Each drive wheel of an indoor delivery robot hangs on an arm that rocks up and down over bumps. The part wanted here is what the arm turns on.

- The arm has two oil-soaked sintered bronze bushes of 20 mm bore, each 15 mm long, with their middles 27 mm apart. Over the bushes' flanges it measures 42 mm.
- On each side stands a 5 mm steel lug with a 10.2 mm hole. An M10 screw draws the lugs together, yet the arm must stay free, with a few tenths of end play.
- Motion: 5 degrees each way, many times an hour, with no greasing in service.
- Worst load: a 40 N m tilting moment, or about 1,500 N on each bush.
- 600 a year.

If the lugs were clamped on the arm itself, it would bind. A sleeve slightly longer than the arm takes the clamping force instead: 42.4 mm against 42 leaves 0.4 mm of end play.

Sintered bronze wants a hard, smooth partner, so I cut the sleeve from hardened shaft, face and drill it, and grind the running face to 19.96 mm. That leaves 0.04 mm in the 20 mm bores. At 1,500 N a bush sees 1,500 / (20 x 15) = 5 MPa.

The bore is 10.2 mm, the same as the holes in the lugs, so the M10 screw passes straight through and has little room to shift. Chamfers of 0.5 mm at all four rims keep the edges from scraping the bushes during assembly, and still leave about 184 mm² of end face for the clamp.

The model, in OpenSCAD:

```openscad
// Pivot sleeve. Ground; the pivot's screw clamps it between the lugs, and the arm's bushes run on it.

$fn = 96;

LEAD_IN = 0.5;
PIVOT_HOLE = 10.2;
CARRIER_W = 36;
BUSH_BORE = 20;
BUSH_FLANGE_T = 3;
PIVOT_PLAY = 0.04;
PIVOT_END_PLAY = 0.4;
PIVOT_L = CARRIER_W + 2 * BUSH_FLANGE_T + PIVOT_END_PLAY;

module sleeve() {
    wall = (BUSH_BORE - PIVOT_PLAY - PIVOT_HOLE) / 2;

    rotate_extrude()
        translate([PIVOT_HOLE / 2, -PIVOT_L / 2])
            polygon([
                [LEAD_IN, 0],
                [wall - LEAD_IN, 0],
                [wall, LEAD_IN],
                [wall, PIVOT_L - LEAD_IN],
                [wall - LEAD_IN, PIVOT_L],
                [LEAD_IN, PIVOT_L],
                [0, PIVOT_L - LEAD_IN],
                [0, LEAD_IN]
            ]);
}

sleeve();
```
